- The fixed shelf over a media cabinet's doors: players stand on it, the door catches hang under it, and it ties the sides together.
- Datums: the case's middle, across and in depth.
- Sides: flat faces 860 apart. Their 15 mm panels reach 160 ahead and behind, and take blind holes up to 12 deep.
- Front: a glued strip 15 deep ends 197 ahead. Rear: a thin back sheet lies 200 behind and is screwed on at 110 and 330 either side.
- Above: an 18 mm divider stands on the middle.
- Below: door tops are 3 away. Catch screws sit 153 ahead, at 7.5 and 25.5 either side.
- Load: 15 kg of players, spread. With empty bays, the divider presses with about 90 N.
- Sag: 3 mm at most.
- Fitted at home; no fastener may show from the front or in the bays.
- 3,000 a year.

The shelf must stay flat over 860 and not sag onto the doors. Veneered plywood 18 thick and 382 deep does it: 150 N spread gives about 1.1 mm at 6,000 MPa. It is a plain rectangle, since the sides are flat from front to rear.

Two cams at each end pull it against the sides. Their 15 mm bores open downward, 24 from the end, and are 14 deep, so 4 of wood stays above and the bays look clean. Two 8 mm dowels beside them carry shear. The side panel's holes are only 12 deep, so for a 30 mm dowel the shelf's are 20.

Two countersunk holes in the underside take the divider's screws. Pilot holes for the catches and the back save the buyer from measuring. The faces are bored on the router, the edges in a jig.

The part in OpenSCAD (millimetres):

```openscad
// Bay shelf.

$fn = 96;

POST = 40;
// between the posts: across, and from front to rear
SPAN = 860;
SIDE = 320;
SETBACK = 3; // front rails, bay shelf and doors lie behind the posts' faces
BOARD = 18; // shelves and divider
LIPPING = 15;
DOOR = 20;
DOWEL = 8;
DOWEL_DEPTH = 16;
CAM = 15;
CAM_DEPTH = 14;
CAM_EDGE = 24;
STUD_HOLE = 8;
BAY_CAM_YS = [-112, 112];
BAY_DOWEL_YS = [-80, 80];
BAY_DOWEL_SHIFT = 4; // toward the shelf, so that the holes in the side panel are blind
LONG_SCREW = 4;
PILOT = 2;
SCREW_PLAY = 0.5;
SHORT_PILOT_DEPTH = 15;
PILOT_DEPTH = 17;
BACK_XS = [-330, -110, 110, 330];
DIVIDER_SCREW_YS = [-110, 130];
CATCH_X = 16.5;
CATCH_SCREWS = 18;
CATCH_REACH = 22;
STRIKE = 2;
BOTH = [-1, 1];
INNER_X = SPAN / 2;
INNER_Y = SIDE / 2;
REAR_Y = INNER_Y + POST;
FRONT_Y = SETBACK - REAR_Y;
CATCH_Y = FRONT_Y + DOOR + STRIKE;
CATCH_SCREW_XS = [for (s = BOTH, k = BOTH) s * CATCH_X + k * CATCH_SCREWS / 2];
eps = 0.01;

// Hole from the origin up, open at the bottom.
module bore(diameter, depth) {
    translate([0, 0, -eps])
        cylinder(d = diameter, h = depth + eps);
}

// Through hole with a 90 degree countersink at the bottom.
module countersunk_hole(diameter, head) {
    bore(diameter, BOARD + eps);
    translate([0, 0, -eps])
        cylinder(r1 = head / 2 + eps, r2 = 0, h = head / 2 + eps);
}

difference() {
    translate([-INNER_X, FRONT_Y + LIPPING, 0])
        cube([SPAN, REAR_Y - FRONT_Y - LIPPING, BOARD]);

    for (side = BOTH) {
        for (y = BAY_CAM_YS) {
            translate([side * (INNER_X - CAM_EDGE), y, 0])
                bore(CAM, CAM_DEPTH);
            translate([side * INNER_X, y, BOARD / 2])
                rotate([0, -side * 90, 0])
                    bore(STUD_HOLE, CAM_EDGE);
        }
        for (y = BAY_DOWEL_YS)
            translate([side * INNER_X, y, BOARD / 2])
                rotate([0, -side * 90, 0])
                    bore(DOWEL, DOWEL_DEPTH + BAY_DOWEL_SHIFT);
    }

    // through holes for countersunk wood screws, from below
    for (y = DIVIDER_SCREW_YS)
        translate([0, y, 0])
            countersunk_hole(LONG_SCREW + SCREW_PLAY, 2 * LONG_SCREW);

    // catch pilots
    for (x = CATCH_SCREW_XS)
        translate([x, CATCH_Y + CATCH_REACH, 0])
            bore(PILOT, SHORT_PILOT_DEPTH);

    // back pilots
    for (x = BACK_XS)
        translate([x, REAR_Y, BOARD / 2])
            rotate([90, 0, 0])
                bore(PILOT, PILOT_DEPTH);
}
```
